In a three-pole switch, pairs of levers on one 30 mm shaft of C45 steel swing the blades through pushrods. Design one lever. Its datum is the shaft's axis; a 9.8 mm pin sits 196 mm from it and passes through both levers of the pair, which stand 20 mm apart with the pushrod between them. The lever must turn rigidly with the shaft through 60°. Arresting the blades puts up to 87 N m on each lever about the shaft. A stuck pole loads each with 1.25 kN at the pin, nearly along the lever. The cabinet is outdoors but the lever is sheltered, and 1,800 are made a year.

The lever works in bending in its own plane, so a flat plate on edge is enough. I laser-cut it from 6.35 mm mild steel and weld it to the shaft; zinc plating follows. C45 hardens beside a weld and can crack there, so the shaft is preheated to about 200 °C and cools slowly afterwards.

The outline tapers from a 27 mm radius at the shaft to 15 mm at the pin, as the moment does. Just outside the hub the plate is about 51 mm deep and the moment is 87 x 169 / 196 = 75 N m, which gives 27 MPa. The stuck pole presses the pin on its hole with 1,250 / (9.8 x 6.35) = 20 MPa.

The bore is 30.2 mm, so the plate slides along the shaft to its place. Welding pulls plates out of line, and one pin has to pass through two of them. A jig therefore holds the plates in line while they are welded.

CAD program (FreeCAD, mm):

```python
"""Shaft arm."""

import FreeCAD as App
import Part
from FreeCAD import Vector
from math import acos, cos, degrees, radians, sin

BAR = 6.35
WELD_GAP = 0.2
CLEVIS_PIN = 10  # the hole's size; the pin's shank is 0.2 thinner
PIVOT_BOSS_R = 15
SHAFT_D = 30
ARM_L = 196
ARM_HUB_R = 27


def polar(r, angle):
    return Vector(r * cos(radians(angle)), r * sin(radians(angle)), 0)


def tapered(hub, length, tip):
    """Outline of a lever along X, with the radii hub and tip."""
    lean = degrees(acos((hub - tip) / length))
    end = Vector(length, 0, 0)
    hub_low, hub_high = polar(hub, -lean), polar(hub, lean)
    tip_low, tip_high = end + polar(tip, -lean), end + polar(tip, lean)
    return Part.Face(Part.Wire([
        Part.LineSegment(hub_low, tip_low).toShape(),
        Part.Arc(tip_low, end + Vector(tip, 0, 0), tip_high).toShape(),
        Part.LineSegment(tip_high, hub_high).toShape(),
        Part.Arc(hub_high, Vector(-hub, 0, 0), hub_low).toShape(),
    ]))


def hole(d, x=0, depth=20):
    return Part.makeCylinder(d / 2, 2 * depth, Vector(x, 0, -depth))


part = tapered(ARM_HUB_R, ARM_L, PIVOT_BOSS_R).extrude(Vector(0, 0, BAR))
part = part.cut(hole(SHAFT_D + WELD_GAP))
part = part.cut(hole(CLEVIS_PIN, ARM_L))

result = part
Part.show(result)
```
